Inside a hollow shaft of a robot's wrist, a small ball bearing is held by a circlip that sits some way behind it. This part fills the distance and passes the bearing's thrust to the circlip.

- Hollow shaft's bore: 28.02 mm.
- Bearing: 15 × 28 × 7 mm. Only its outer ring, whose face reaches in to 24.1 mm, may be touched.
- From the bearing's face to the circlip: 37.5 mm. The circlip reaches in to 24.4 mm.
- An inner shaft, up to 22 mm thick, turns freely through the middle. The two shafts may differ by 5,000 rpm.
- Thrust: up to 320 N.
- The part is slid in by hand.

A plain ring does the job, and its length is the given 37.5 mm. The choices left are the fit, the wall and the steel.

Outside it measures 27.94 mm, so it slides into the bore with 0.08 mm of play and stays centred. The bore is 24 mm. That clears the inner shaft by 1 mm all round, which matters at 5,000 rpm. A 0.2 mm chamfer opens it to 24.4 mm at each end, which keeps the ring's face on the bearing's outer ring.

The wall is then 2 mm, with a section of 161 mm². The thrust of 320 N stresses it to 2 MPa, so strength doesn't choose the material. C45 is turned from tube in two chuckings, which lets both end faces be cut clean. Edges get only a 0.2 mm chamfer, so that most of the narrow face is left to bear on the circlip.

The part in build123d (millimetres):

```python
"""Quill spacer. It lies along z, with zero at the wrist's centre: the bearing's face is at -150 and the circlip at -187.5."""

import math
from collections import namedtuple
from build123d import *

Round = namedtuple("Round", "start outer inner edge plain", defaults=((), 0.5, 0))
PLAY = 0.06


def outline(corners, place=lambda u, v: (u, v, 0)):
    """A closed wire through corners (u, v[, radius])."""
    ends, edges = [], []
    for before, here, after in zip([corners[-1], *corners[:-1]], corners, [*corners[1:], corners[0]]):
        p, r = Vector(place(*here[:2])), here[2] if len(here) > 2 else 0
        a, b = ((Vector(place(*q[:2])) - p).normalized() for q in (before, after))
        half = math.radians(a.get_angle(b)) / 2
        ends.append((p + a * (r / math.tan(half)), p + (a + b).normalized() * (r / math.sin(half) - r), p + b * (r / math.tan(half))) if r else (p, None, p))
    for (start, middle, end), after in zip(ends, [*ends[1:], ends[0]]):
        edges += [Edge.make_three_point_arc(start, middle, end)] if middle else []
        edges += [Edge.make_line(end, after[0])] if (end - after[0]).length > 1e-6 else []
    return Wire(edges)


def face_of(corners):
    face = Face(outline(corners))
    return face if face.normal_at().Z > 0 else -face


def step_line(start, steps):
    """Corners (radius, z) along one side of a turned shape."""
    points = []
    for d, end, *end_d in steps:
        points += [(d / 2, start), ((end_d or [d])[0] / 2, end)]
        start = end
    return [p for k, p in enumerate(points) if not k or p != points[k - 1]]


def round_section(shape):
    """Half the section of a turned shape, with its outside edges chamfered; the edges of narrow grooves stay sharp."""
    points = step_line(shape.start, shape.outer) + step_line(shape.start, shape.inner or [(0, shape.outer[-1][1])])[::-1]
    corners, count = [], len(points)
    for k, here in enumerate(points):
        far, before, after, beyond = (points[(k + n) % count] for n in (-2, -1, 1, 2))
        a, b = Vector(before) - Vector(here), Vector(after) - Vector(here)
        groove = min(math.dist(far, before) if abs(a.Y) < 1e-6 and a.length < 2.5 else 9, math.dist(after, beyond) if abs(b.Y) < 1e-6 and b.length < 2.5 else 9) < 4
        if 2 * here[0] not in (0, shape.plain) and a.cross(b).Z < 0 and abs(a.dot(b)) < 1e-6 and min(a.length, b.length) >= 2 * shape.edge > 0 and not groove:
            corners += [tuple(Vector(here) + d.normalized() * shape.edge)[:2] for d in (a, b)]
        else:
            corners.append(here)
    return corners


def revolve_round(shape):
    """Revolves a turned shape in the part that is being built."""
    revolve(Plane.XZ * face_of(round_section(shape)), Axis.Z)


QUILL_BEARING = (15, 28, 7)
QUILL_BEARING_X = -150
J6_SOCKET_X = -186
QUILL_CLIP_X = J6_SOCKET_X - 1.5
QUILL_SPACER = Round(QUILL_CLIP_X, [(QUILL_BEARING[1] - PLAY, QUILL_BEARING_X)], [(24, QUILL_BEARING_X)], 0.2)

with BuildPart() as spacer:
    revolve_round(QUILL_SPACER)

result = spacer.part
```
